At the tail of a racing quadcopter a video antenna screws on to a cable socket. The socket needs a mount that survives crashes and frequent antenna changes.

Datum: aircraft centre, y toward the tail, heights from the lower deck.
- The mount stands between two decks 20 mm apart. Two 5 mm round posts join them at (±14, 65). It must be held without screws.
- The socket has a hexagonal flange 8 mm across flats and 2 mm thick, a 6.35 mm barrel 10.5 mm long and a 2 mm panel nut. It points to the tail and must not turn. At least 5 mm of barrel must stay free for the antenna.
- A 1.4 mm coaxial lead comes from a transmitter that ends at y = 58, and needs room for one loop of slack. Its plug, 3.5 mm thick, reaches back to y = 65 at x = -4, with its centre 16.75 mm up.
- The antenna weighs 14.7 g, centred about 80 mm behind the mount, and sees 5 g.

3,000 a year, outdoors.

Posts and decks can do the holding. The mount is an open frame, 20 mm high to fill the gap between the decks. A rounded saddle in each side takes a post with 0.1 mm of play at the foot, which the draft widens to 0.5 mm at the top. The posts stop it sliding or turning, and the upper deck keeps it down.

The antenna's moment is only 0.0147 x 49 x 0.08 = 0.058 N m, so nylon is strong enough, and it gives in a crash. Moulding makes the saddles, pocket and walls in one shot.

The frame narrows toward the tail and ends in a wall at y = 83. A hexagon pocket, 8.1 mm across flats, sinks the flange and stops it turning. Only 2 mm of wall remains in front of the flange, so with the nut on, 6.5 mm of barrel is free.

The middle is open for the loop of cable, and the front wall is cut down to a 7 mm bar to let it in. Faces have 0.6 degrees of draft, and a slide forms the pocket.

The part in CadQuery (millimetres):

```python
"""Antenna holder. Stands on the tail deck; its two saddles take the tail standoffs, and the top plate keeps it down."""

import math
import cadquery as cq

BUTTON_HEADS = {2.5: (4.7, 1.4, 1.5), 3: (5.7, 1.65, 2)}  # ISO 7380: head across, head high, key
M3 = 3
LOWER_T = 2.5
ARM_T = 5.5
STANDOFF_D = 5
SHORT_STANDOFF = 20
BOTTOM_Z = BUTTON_HEADS[M3][1]
ARM_Z = BOTTOM_Z + LOWER_T
CLAMP_Z = ARM_Z + ARM_T
DECK_Z = CLAMP_Z + LOWER_T
TAIL_POST = (14, 65)
HOLDER_EDGE = [(13.3, 59.5, 0.6), (13.3, 70.5, 1), (7.5, 83, 2)]
HOLDER_ROOM = [(9.3, 61.7, 1.5), (9.3, 72, 3), (6.4, 79, 0.8)]
HOLDER_NOSE_H, HOLDER_BAR_H, HOLDER_DRAFT, HOLDER_PLAY = 18, 7, 0.6, 0.1
SMA_AF = 8
SMA_HOLE = 6.5
SMA_NUT_H = 2
SMA_Z = 24.2
SMA_WALL_Y, SMA_FACE_Y = HOLDER_ROOM[-1][1] + SMA_NUT_H, HOLDER_EDGE[-1][1]


def pair(*points):
    """Each point and its twin on the other side."""
    return [(side * x, y) for x, y in points for side in (1, -1)]


def whole(half):
    """A symmetric outline from its left half."""
    return half + [(-x, y, r) for x, y, r in reversed(half)]


def outline(corners):
    """A polygon with a radius at each corner."""
    points = [c[:2] for c in corners]
    sketch = cq.Sketch().polygon(points + points[:1])
    for x, y, r in corners:
        if r:
            sketch = sketch.reset().vertices(cq.selectors.NearestToPointSelector((x, y, 0))).fillet(r)
    return sketch.reset()


def flange_pocket(length):
    """The hexagon that keeps the SMA socket from turning, from the flange's seat forward."""
    return (
        cq.Workplane("XZ", origin=(0, SMA_WALL_Y, SMA_Z - DECK_Z))
        .polygon(6, (SMA_AF + HOLDER_PLAY) / math.cos(math.radians(30)))
        .extrude(length)
    )


front, knee, nose, saddle = HOLDER_EDGE[0][1], HOLDER_EDGE[1][1], HOLDER_ROOM[-1][1], (STANDOFF_D + HOLDER_PLAY) / 2

body = cq.Workplane("XY").placeSketch(outline(whole(HOLDER_EDGE))).extrude(SHORT_STANDOFF, taper=HOLDER_DRAFT)
room = cq.Workplane("XY").placeSketch(outline(whole(HOLDER_ROOM))).extrude(SHORT_STANDOFF, taper=-HOLDER_DRAFT)
saddles = cq.Workplane("XY").pushPoints(pair(TAIL_POST)).circle(saddle).extrude(SHORT_STANDOFF, taper=-HOLDER_DRAFT)
nose_top = (
    cq.Workplane("YZ")
    .polyline([(knee, SHORT_STANDOFF), (nose, HOLDER_NOSE_H), (SMA_FACE_Y, HOLDER_NOSE_H), (SMA_FACE_Y, SHORT_STANDOFF)])
    .close()
    .extrude(TAIL_POST[0], both=True)
)

# the pigtail's way in
way_bottom = SMA_AF - (SHORT_STANDOFF - HOLDER_BAR_H) / math.tan(math.radians(80))
way_in = (
    cq.Workplane("XZ", origin=(0, front, 0))
    .polyline([(-SMA_AF, SHORT_STANDOFF), (-way_bottom, HOLDER_BAR_H), (way_bottom, HOLDER_BAR_H), (SMA_AF, SHORT_STANDOFF)])
    .close()
    .extrude(front - TAIL_POST[1])
)

sma_hole = (
    cq.Workplane("XZ", origin=(0, SMA_FACE_Y, SMA_Z - DECK_Z))
    .circle(SMA_HOLE / 2)
    .extrude(2 * (SMA_FACE_Y - SMA_WALL_Y))
)

result = (
    body.cut(room)
    .cut(saddles)
    .cut(nose_top)
    .cut(way_in)
    .cut(sma_hole)
    .cut(flange_pocket(2 * SMA_NUT_H))
)
```
